- Electrical contact between a robot's metal deck and the live conductor it is lowered onto. It must touch before the wheels do and leave last, and ride along in between.
- Datum: the deck's underside, at two bare M4 threads 11 mm apart across the line. The rest of the deck is anodised.
- Once landed, the top of the 28 mm conductor runs 105 mm below the deck.
- The wheel ahead has its axle 6 mm in front of the threads and 82 mm down; its rims have a 52 mm radius, so they reach 134 mm down.
- Behind, 164 mm is free.
- The robot mostly drives forward, sometimes back. The conductor is bare and stranded.
- A few newtons of contact force are enough. Rain and sun. 12 a year.

The contact has to follow the line through a long drop, so I use a long, thin leaf of 301 spring strip, 0.5 × 30 mm, cut and bent. Two M4 screws hold its flat foot in the deck's threads.

It slopes backward and so trails in normal travel. The end is curled to 10.5 mm radius, so strands don't catch when the robot backs up.

On the line the arm stands at 42 degrees, about 150 mm long, with its crown 105 mm down. Free, it stands 20 degrees steeper and reaches about 141 mm, which is 7 mm below the rims. It therefore touches first. The model shows the leaf on the line, so the strip must be bent to 62 degrees at the foot, not to the 42 drawn: bent to 42, it would reach only 105 mm and not press at all.

Pressing it back by 52 mm takes 190,000 × 30 × 0.5³ × 52 / (4 × 150³) = 2.7 N. The stress at the foot is 2.7 × 150 / 1.25 = 324 MPa, low for spring strip. The curl ends about 18 mm short of the space limit.

The model, in build123d:

```python
"""Landing leaf. Hangs in two bare threads of the deck. It meets the conductor before the wheels do and leaves it last, so the deck is at line potential all the while.

Drawn upside down, and as pressed by the line: the deck's underside is z = 0, the threads are at x = -2, and +x is to the rear. When free, the arm stands 20 degrees steeper, and it is bent to that angle.
"""

import math
from build123d import *

LINE_D = 28
LINE_Z = 259
RAIL_TOP = 394
BOX_H = 20
PLATE = 6
DECK_TOP = RAIL_TOP - BOX_H / 2
DECK_Z = DECK_TOP - PLATE
POST_W = 22
LEAF_T = 0.5
LEAF_FLAT = 22
LEAF_BEND_R = 4
LEAF_CURL_R = 10.5
LEAF_CURL = 215
LEAF_HOLES = [(-2, -5.5), (-2, 5.5)]
LANDING_W = 30
LANDING_DROP = 42
CLEAR = {3: 3.4, 4: 4.5, 5: 5.5, 6: 6.6, 10: 10.5}
DOWN = (Align.CENTER, Align.CENTER, Align.MAX)
WAYS = {"+x": Rot(0, 90, 0), "-x": Rot(0, -90, 0), "+y": Rot(-90, 0, 0), "-y": Rot(90, 0, 0), "+z": Rot(0, 0, 0), "-z": Rot(180, 0, 0)}


def at(way, *points):
    """Places at the points, each with its z axis turned that way."""
    return [Pos(*p) * WAYS[way] for p in points]


def level(points, z):
    return [(x, y, z) for x, y in points]


def bore(d, depth, places):
    """Holes into the piece being built, from the face that each place stands on."""
    with Locations(*places):
        Cylinder(d / 2, depth, align=DOWN, mode=Mode.SUBTRACT)


width = LANDING_W
angle = LANDING_DROP
reach = DECK_Z - LINE_Z - LINE_D / 2

a, bend, curl = math.radians(angle), LEAF_BEND_R + LEAF_T, LEAF_CURL_R
rise = (reach - LEAF_T - (bend + curl) * (1 - math.cos(a))) / math.sin(a)
with BuildPart() as leaf:
    with BuildSketch(Plane.XZ):
        with BuildLine():
            flat = Line((-POST_W / 2, 0), (LEAF_FLAT - POST_W / 2, 0))
            knee = JernArc(flat @ 1, flat % 1, bend, angle)
            arm = Line(knee @ 1, knee @ 1 + (knee % 1) * rise)
            JernArc(arm @ 1, arm % 1, curl, -LEAF_CURL)
            offset(amount=LEAF_T, side=Side.LEFT)
        make_face()
    extrude(amount=width / 2, both=True)
    bore(CLEAR[4], LEAF_T, at("+z", *level(LEAF_HOLES, LEAF_T)))

result = leaf.part
```
